An encoder reads the steering angle of a vehicle's wheel from the steel ring gear that turns it: module 3, 96 teeth, 27 mm wide. The encoder's axis is 180 mm from the ring's. Measured from the ring's top face, its 10 mm shaft comes down from a plate at +25 mm and ends at +5 mm, above the teeth; it has a flat 1 mm deep. Design the gear that joins the two, turning four times for each turn of the ring, at up to 61 rpm. It drives nothing but the encoder, and should run quietly with little grease. The yearly need is 36.

Centres of 180 mm and a ratio of 4:1 give 24 teeth of module 3. The only load is the encoder's friction, so acetal is strong enough, and it runs on steel with little grease.

The shaft ends above the ring, so the gear can't sit on it directly. A 28 mm hub rises from the teeth and takes the shaft's end instead. The teeth are 14 mm wide and lie wholly within the ring's 27 mm, from 2 to 16 mm below its top face. The whole pinion is 39 mm high, which leaves 2 mm under the plate. An M4 set screw in the hub, 30 mm above the pinion's lower face, meets the shaft's flat.

Each tooth is thinned by 0.2 mm, so that the mesh can't bind. The blank is turned from rod with its 10 mm bore, then hobbed and tapped.

The part in build123d (millimetres):

```python
"""Feedback pinion. Its lower face lies on z = 0, 16 mm below the ring's top face, and its hub points up."""

import math
from collections import namedtuple
from build123d import *

PITCH = {3: 0.5, 4: 0.7, 5: 0.8, 6: 1.0, 8: 1.25, 10: 1.5, 12: 1.75, 16: 2.0, 20: 2.5, 24: 3.0}
LEAD_IN = 1
ENDS = (-1, 1)
UP = (0, 0, 1)
LEFT = (-1, 0, 0)
BASE = (Align.CENTER, Align.CENTER, Align.MIN)
MODULE = 3
PINION_TEETH = 24
BACKLASH = 0.2
FEEDBACK_W = 14
FEEDBACK_HUB = 28
FEEDBACK_H = 39
FEEDBACK_BORE = 10
SET_SCREW_Z = 30
Bore = namedtuple("Bore", "at way d depth kind pitch", defaults=("plain", None))  # kind: plain, ream, tap, blind tap


def polar(r, degrees):
    return r * math.cos(math.radians(degrees)), r * math.sin(math.radians(degrees))


FEEDBACK_HOLES = [Bore((FEEDBACK_HUB / 2, 0, SET_SCREW_Z), LEFT, 4, FEEDBACK_HUB / 2, "tap")]


def drill(holes):
    """Cuts a list of holes into the part in hand."""
    for d, depth, kind in dict.fromkeys(hole[2:5] for hole in holes):
        with Locations(*[Plane(hole.at, z_dir=hole.way) for hole in holes if hole[2:5] == (d, depth, kind)]):
            Cylinder(d / 2, depth, align=BASE, mode=Mode.SUBTRACT)
            if kind == "blind tap":
                Cylinder((d - PITCH[d]) / 2, depth + 3 * PITCH[d], align=BASE, mode=Mode.SUBTRACT)


def step(d, z0, z1, mode=Mode.ADD, at=(0, 0)):
    """A round step from z0 to z1."""
    with Locations((*at, min(z0, z1))):
        Cylinder(d / 2, abs(z1 - z0), align=BASE, mode=mode)


def bore(d, z0, z1, spots=((0, 0),)):
    with Locations(*[(x, y, z0) for x, y in spots]):
        Cylinder(d / 2, z1 - z0, align=BASE, mode=Mode.SUBTRACT)


def spur_gear(teeth):
    """Involute teeth of 20 degrees, 2.25 modules deep; a tooth lies on +x."""
    pitch_r, angle = MODULE * teeth / 2, math.radians(20)
    base_r, tip_r, root_r = pitch_r * math.cos(angle), pitch_r + MODULE, pitch_r - 1.25 * MODULE
    involute = lambda a: math.tan(a) - a
    half = lambda r: math.degrees((math.pi * MODULE / 2 - BACKLASH) / (2 * pitch_r) + involute(angle) - involute(math.acos(min(base_r / r, 1))))
    low_r = max(base_r, root_r)
    with BuildLine() as tooth:
        for s in ENDS:
            ThreePointArc(*(polar(r, s * half(r)) for r in (low_r, pitch_r, tip_r)))
            if low_r > root_r:
                Line(polar(root_r, s * half(low_r)), polar(low_r, s * half(low_r)))
        ThreePointArc(*(polar(tip_r, s * half(tip_r)) for s in (-1, 0, 1)))
        ThreePointArc(*(polar(root_r, a) for a in (half(low_r), 180 / teeth, 360 / teeth - half(low_r))))
    return Face(Wire([edge.rotate(Axis.Z, 360 * k / teeth) for k in range(teeth) for edge in tooth.edges()]))


with BuildPart() as pinion:
    extrude(spur_gear(PINION_TEETH), FEEDBACK_W, dir=UP)
    step(FEEDBACK_HUB, FEEDBACK_W, FEEDBACK_H)
    chamfer(pinion.faces().sort_by(Axis.Z)[-1].edges(), LEAD_IN)
    bore(FEEDBACK_BORE, 0, FEEDBACK_H)
    drill(FEEDBACK_HOLES)

result = pinion.part
```
